A braking resistor on an upright steel plate can reach 150 °C before its thermal switch opens, and cable looms cross about 95 mm above its middle; a guard is wanted that keeps its heat and rising hot air off them. The resistor lies level, 215 mm long, 60 mm high and standing 30 mm off the plate, and needs air round it; measured from its middle, the plate has M4 threads 51 mm up and 90 mm to either side, and ends 60 mm up. The guard carries only itself, sits in a closed cabinet with a fan, and is needed 100 times a year.

Heat rises from the resistor toward the looms, so the guard is a shelf between them. It is one strip of 1.5 mm galvanised sheet, laser-cut and folded once. Sheet steel stands 150 °C, and the zinc saves a coat of paint.

The shelf is as long as the resistor, 215 mm, and starts 41 mm above its middle. That leaves 11 mm of air over the case, so the resistor can still cool.

It stands 55 mm off the plate, 25 mm farther than the case. Hot air is turned outward before it can rise, and the top of the case is hidden from looms that pass close to the plate.

The 17 mm foot turns up, away from the resistor. Its two screws are then reached from the front above the shelf, and it ends 2 mm short of the plate's edge.

CAD program (CadQuery, mm):

```python
"""Heat shield. The origin is the resistor's middle, on the plate's face; y is up and z points off the plate."""

import cadquery as cq

SHEET = 1.5
CLEAR = {4: 4.5}

RESISTOR_L = 215
SHIELD_HOLES = [(s * 90, 51) for s in (-1, 1)]


def make_heat_shield():  # between the braking resistor and the looms over it
    # Sheet with a square bend of inner radius SHEET
    part = (
        cq.Workplane("YZ")
        .polyline([
            (41, 55),
            (41, 0),
            (58, 0),
            (58, SHEET),
            (41 + SHEET, SHEET),
            (41 + SHEET, 55),
        ])
        .close()
        .extrude(RESISTOR_L / 2, both=True)
        .edges(cq.selectors.NearestToPointSelector((0, 41, 0)))
        .fillet(2 * SHEET)
        .edges(cq.selectors.NearestToPointSelector((0, 41 + SHEET, SHEET)))
        .fillet(SHEET)
    )
    holes = cq.Workplane("XY").pushPoints(SHIELD_HOLES).circle(CLEAR[4] / 2).extrude(SHEET)
    return part.cut(holes)


result = make_heat_shield()
```
